Three spur gears in a robot's wrist run in oil behind a flat joint face. Design the cover that closes this face.

Coordinates lie in the joint, from the first gear's centre. The housing's rim is 32 mm wide. Its outer edge is convex, of arcs joined by tangents: radius 142 about (−28, 0), 192 about (40, ±4), 312 about (400, ∓120) and 170 about (562, 0), with the upper signs for the +y side. Its M8 threads are at (−152, 0), (713, 0), (−80, ±132), (62, ±176), (207, ±175), (351, ±173), (497, ±164) and (640, ±130).

The gears' teeth stand up to 13 mm out of the joint, with tip radii of 129 mm at (0, 0) and 147 mm at (270, 0). Screw heads at (0, 0), (270, 0) and (477, 0) stand up to 25 mm out. Workpieces may pass 105 mm above the joint. Oil is filled and drained through the cover. The joint is sealed with paste, and the cover must come off again. One per robot, 300 robots a year.

The cover carries almost no load, but it has to be oil-tight, light to handle and shaped to its gears. I choose A356 aluminium, sand cast with the joint face up. Only that face, the holes, a relief beside the first gear and a notch at each oil port need machining.

From the rim it rises in a shallow slope to a flat panel 40 mm high. The inside is 28 mm deep over the screw heads, which clears them by 3 mm. Beside the first gear the cast wall alone would leave only 0.6 mm. This is too little: the screw holes let the cover shift by 0.5 mm, and a sand casting can be more than 1 mm out, so the teeth could rub. I therefore mill a relief into the wall, to a radius of 132 mm round the first gear's centre and 15 mm deep from the joint. It leaves 3 mm beside the teeth, 2.5 mm with the cover shifted, and at least 2 mm above them.

Fourteen screws clamp 12 mm of metal each, at the bottom of counterbores, so no head stands above the panel. Two M16 x 1.5 oil ports at (222, ±58) have bosses inside for their threads. They lie on opposite sides, so one can fill while the other drains or vents. But their bosses stand 8 mm into the room. Left whole, they would keep 8 mm of oil in the cover even with the panel facing down, over a litre. So each boss has a notch 10 mm wide, milled 0.5 mm past the panel's inner face, which lets out all but a film. Seven whole turns of thread are left for the plug.

Sealing paste glues the joint, so four M6 threads over the rim take screws that push the cover off. The panel also has two shallow M8 threads at (141, ±47).

The part in CadQuery (millimetres):

```python
"""Wrist cover."""

import math
import cadquery as cq

STOCK = 3  # on every machined face of a casting
OVAL = ((-28, 0, 142), (40, -4, 192), (400, 120, 312), (562, 0, 170), (400, -120, 312), (40, 4, 192))
RIM = 32
COVER_HEIGHT, COVER_GRIP = 40, 12
COVER_SCREWS = [(-152, 0), (713, 0), *[(x, s * z) for s in (-1, 1) for x, z in ((-80, 132), (62, 176), (207, 175), (351, 173), (497, 164), (640, 130))]]
COVER_PLUGS = [(222, y) for y in (-58, 58)]
COVER_JACKS = [(x, s * y) for x, y in ((0, 168), (276, 175)) for s in (-1, 1)]  # to push the cover off its sealant
COVER_MOUNTS = [(141, y) for y in (-47, 47)]


def belt(circles, inset, z):
    """The arcs and straights of a belt laid round these circles at height z, drawn in by inset."""
    wheels = [(cq.Vector(u, v, z), r - inset) for u, v, r in circles]
    pairs = list(zip(wheels, wheels[1:] + wheels[:1]))
    normals = []
    for (a, ra), (b, rb) in pairs:
        along, lean = (b - a).normalized(), (ra - rb) / (b - a).Length
        normals.append(along * lean + cq.Vector(along.y, -along.x, 0) * math.sqrt(1 - lean * lean))
    edges = []
    for k, ((a, ra), (b, rb)) in enumerate(pairs):
        on, off = normals[k - 1], normals[k]
        edges.append(cq.Edge.makeTangentArc(a + on * ra, cq.Vector(-on.y, on.x, 0), a + off * ra))
        edges.append(cq.Edge.makeLine(a + off * ra, b + off * rb))
    return cq.Wire.assembleEdges(edges)


def belt_loft(sections):
    """A body with straight flanks through (z, inset) sections of the oval."""
    return cq.Workplane(obj=cq.Solid.makeLoft([belt(OVAL, inset, z) for z, inset in sections], True))


# A rim that rises in a shallow slope to a flat panel
room = belt_loft(((-STOCK, RIM - 2), (17, RIM + 3), (28, 84)))
cover = belt_loft(((-STOCK, 0), (15, 1), (20, 4), (23, 10), (35, 72), (39, 80), (COVER_HEIGHT, 88))).cut(room)

# Drafted bosses under the panel
boss = cq.Solid.makeCone(20, 20 - 15 * math.tan(math.radians(10)), 15, cq.Vector(0, 0, COVER_HEIGHT - 5), cq.Vector(0, 0, -1))
for x, y in COVER_PLUGS + COVER_MOUNTS:
    cover = cover.union(cq.Workplane(obj=boss.translate(cq.Vector(x, y, 0))))

# Joint face
cover = cover.cut(cq.Workplane("XY").center(280, 0).rect(1200, 600).extrude(-2 * STOCK))

# Gear relief: keeps the wall 3 clear of the first gear's teeth
cover = cover.cut(cq.Workplane("XY", origin=(0, 0, -0.5)).circle(264 / 2).extrude(15.5))

# Drain notches: let the last oil through the ports' bosses
notches = (
    cq.Workplane("XY", origin=(0, 0, COVER_HEIGHT - 11.5))
    .pushPoints([(x + 12, y) for x, y in COVER_PLUGS])
    .slot2D(24 + 10, 10)
    .extrude(-10)
)
cover = cover.cut(notches)

# Rim screws, spot-faced ports for DIN 908 plugs, and jacking threads
top = cq.Workplane("XY", origin=(0, 0, COVER_HEIGHT))
cover = cover.copyWorkplane(top).pushPoints(COVER_SCREWS).cboreHole(9, 18, COVER_HEIGHT - COVER_GRIP)
cover = cover.copyWorkplane(top).pushPoints(COVER_PLUGS).cboreHole(16, 24, 1)
cover = cover.copyWorkplane(top).pushPoints(COVER_JACKS).hole(6)

# A blind thread has three pitches of tap drill and the drill's point under it
core, deep = 6.8 / 2, 6 + 3 * 1.25
thread = (
    cq.Workplane("XZ")
    .polyline([(0, 1), (4, 1), (4, -6), (core, -6), (core, -deep), (0, -deep - 0.6 * core)])
    .close()
    .revolve(360, (0, 0, 0), (0, 1, 0))
)
for x, y in COVER_MOUNTS:
    cover = cover.cut(thread.translate((x, y, COVER_HEIGHT)))

result = cover
```
